This is the top of a spraying drone's centre frame. It closes the clamps of six arms and carries the electronics. 300 a year.

Datum: frame centre, x sideways, y rearward.
- Arm lines: two along ±x from the centre; four from (±112.5, 0), at 67° to x, outward to front and rear.
- Clamps: M4 bolts at 97 and 165 mm along each line, 24 mm either side; an M4 screw on the line at 97.
- M4 posts: (±114, ±66), (±68, ±182).
- M3: cover brackets (±181.9, −90), (±189.9, 90); receiver masts (±37, −135).
- A board below has screws at (±30, ±62), to be reached by key, and plugs at x ±48 to 50, y −61 to 61, to be reached by fingers.
- A 48 × 72 controller sits at the centre.
- Each arm pushes up with 1.7 kN at 165 and down with 1.5 kN at 97.
- Cover walls: x ±194 at y −90, ±210 at y ±150.

The plate ties twelve clamps together and must still let hands through to the board. All its features lie in one plane, so it is laser cut from 2.28 mm 6061-T6 and anodised, with no tooling.

The clamp forces are a couple within each arm, so the sheet stays whole round the bolt rows, and the openings lie between them. Two windows of 48 × 140 mm, centred at x ±60, open over the plugs. They leave a 72 mm bridge between them, which is wider than the 48 mm controller. Three more windows, one at the rear and two at the front, take out further metal.

M4 holes are 4.5 mm and M3 holes 3.4 mm. Four 7 mm holes let a key down to the board's screws. The outline draws in to about x ±189 at y −90, where the cover is narrowest, and widens again towards the corner arms.

The model, in build123d:

```python
"""Upper plate."""

import math
from build123d import *

WHEELBASE = 1700
CORNER_ANGLE = 67  # the four corner arms, from x
SIDE_REACH = WHEELBASE / 2
CORNER_REACH = SIDE_REACH * math.sin(math.radians(60)) / math.sin(math.radians(CORNER_ANGLE))
CORNER_FOOT = SIDE_REACH / 2 - CORNER_REACH * math.cos(math.radians(CORNER_ANGLE))  # where a corner arm's line crosses x
CLEAR = {3: 3.4, 4: 4.5, 5: 5.5, 6: 6.6}  # clearance holes
PLATE_T = 2.28
CLAMP_SCREW_Y = 24
CLAMP_AT = (97, 165)  # along each arm
PLATE_EDGE = [(70, -200, 20), (152, -182, 12), (207, -152, 8), (188, -88, 30), (198, -30, 30), (198, 30, 30), (195, 100, 30), (207, 152, 8), (152, 182, 12), (70, 200, 20)]
TRAY_POST, END_POST = (114, 66), (68, 182)  # the board slides out between the end posts
BOARD_HOLE = (30, 62)
ACCESS_HOLE = 7
WINDOWS = [(60, 0, 48, 140), (-60, 0, 48, 140), (0, 150, 110, 50), (88, -146, 60, 36), (-88, -146, 60, 36)]  # of the upper plate; fingers reach the plugs through the first two
WINDOW_R = 10
RECEIVER_AT, MAST_X = (0, -135), 37  # the compass is at the other end from the battery's leads
SHELL_WALL, SHELL_DRAFT = 2.4, 4
CANOPY_ROWS = [
    (-270, 236, 54, 74, 51, 82, 45, 25, 17),
    (-225, 233, 65, 84, 59, 92, 51, 27, 17),
    (-180, 223, 75, 95, 66, 104, 57, 30, 14),
    (-135, 212, 83, 106, 71, 116, 61, 33, 11),
    (-90, 199, 90, 117, 75, 128, 63, 35, 11),
    (-45, 212, 94, 126, 77, 140, 63, 35, 12),
    (0, 220, 96, 108, 83, 140, 62, 35, 13),
    (45, 215, 98, 92, 88, 138, 57, 35, 12),
    (90, 207, 98, 89, 90, 135, 52, 35, 11),
    (135, 213, 97, 88, 89, 133, 47, 34, 11),
    (180, 224, 94, 87, 87, 132, 43, 32, 15),
    (225, 233, 88, 87, 83, 132, 39, 29, 20),
    (270, 236, 80, 87, 76, 132, 37, 27, 20),
]
LATCH_Y = (-90, 90)
LATCH_FOOT = 19
LATCH_GAP = 0.2


def cos(angle):
    return math.cos(math.radians(angle))


def tan(angle):
    return math.tan(math.radians(angle))


def corners(points):
    """Each corner of a closed polygon with the unit vectors of the sides that reach it and leave it."""
    spots = [Vector(p[0], p[1]) for p in points]
    return [(b, (b - a).normalized(), (c - b).normalized()) for a, b, c in zip(spots[-1:] + spots, spots, spots[1:] + spots)]


def outline(points, plane=Plane.XY):
    """A face from corners (x, y), or (x, y, radius) where they are rounded."""
    ends = []
    for point, (b, u, v) in zip(points, corners(points)):
        radius, turn = (*point, 0)[2], u.get_angle(v)
        run = radius * tan(turn / 2)
        ends.append((b - u * run, b + (v - u).normalized() * radius * (1 / cos(turn / 2) - 1), b + v * run) if radius else (b,))
    edges = []
    for here, then in zip(ends, ends[1:] + ends):
        if len(here) == 3:
            edges.append(Edge.make_three_point_arc(*here))
        if (then[0] - here[-1]).length > 1e-6:
            edges.append(Edge.make_line(here[-1], then[0]))
    face = Face(Wire(edges))
    return plane * (face if face.normal_at().Z > 0 else -face)


def both_x(half):
    return half + [(-x, *rest) for x, *rest in half[::-1]]


def four(x, y):
    return [(x, y), (-x, y), (-x, -y), (x, -y)]


def spot(place, x=0, y=0, z=0):
    return tuple((place * Pos(x, y, z)).position)


ARM_LINES = [(0, 0), (CORNER_FOOT, CORNER_ANGLE), (-CORNER_FOOT, 180 - CORNER_ANGLE), (0, 180), (-CORNER_FOOT, 180 + CORNER_ANGLE), (CORNER_FOOT, -CORNER_ANGLE)]
ARMS = [Pos(x, 0) * Rot(0, 0, angle) for x, angle in ARM_LINES]  # in the frame, x along the arm
CLAMP_SCREWS = [spot(arm, s, y)[:2] for arm in ARMS for s in CLAMP_AT for y in (CLAMP_SCREW_Y, -CLAMP_SCREW_Y)]
KEY_SCREWS = [spot(arm, CLAMP_AT[0])[:2] for arm in ARMS]
POSTS = four(*TRAY_POST) + four(*END_POST)
MASTS = [(RECEIVER_AT[0] + way * MAST_X, RECEIVER_AT[1]) for way in (1, -1)]
LATCH_X = [row[1] for y in LATCH_Y for row in CANOPY_ROWS if row[0] == y]
LATCHES = [Pos(way * (x - (SHELL_WALL + LATCH_GAP) / cos(SHELL_DRAFT)), y) * Rot(0, 0, 90 - 90 * way) for x, y in zip(LATCH_X, LATCH_Y) for way in (1, -1)]
LATCH_SCREW_X = -LATCH_FOOT + 4.5

with BuildPart() as plate:
    with BuildSketch():
        add(outline(both_x(PLATE_EDGE)))
        with Locations(*CLAMP_SCREWS, *KEY_SCREWS, *POSTS):
            Circle(CLEAR[4] / 2, mode=Mode.SUBTRACT)
        with Locations(*(spot(latch, LATCH_SCREW_X) for latch in LATCHES), *MASTS):
            Circle(CLEAR[3] / 2, mode=Mode.SUBTRACT)
        with Locations(*four(*BOARD_HOLE)):
            Circle(ACCESS_HOLE / 2, mode=Mode.SUBTRACT)  # for a key to the board's screws
        for x, y, width, length in WINDOWS:
            with Locations((x, y)):
                RectangleRounded(width, length, WINDOW_R, mode=Mode.SUBTRACT)
    extrude(amount=PLATE_T)

result = plate.part
```
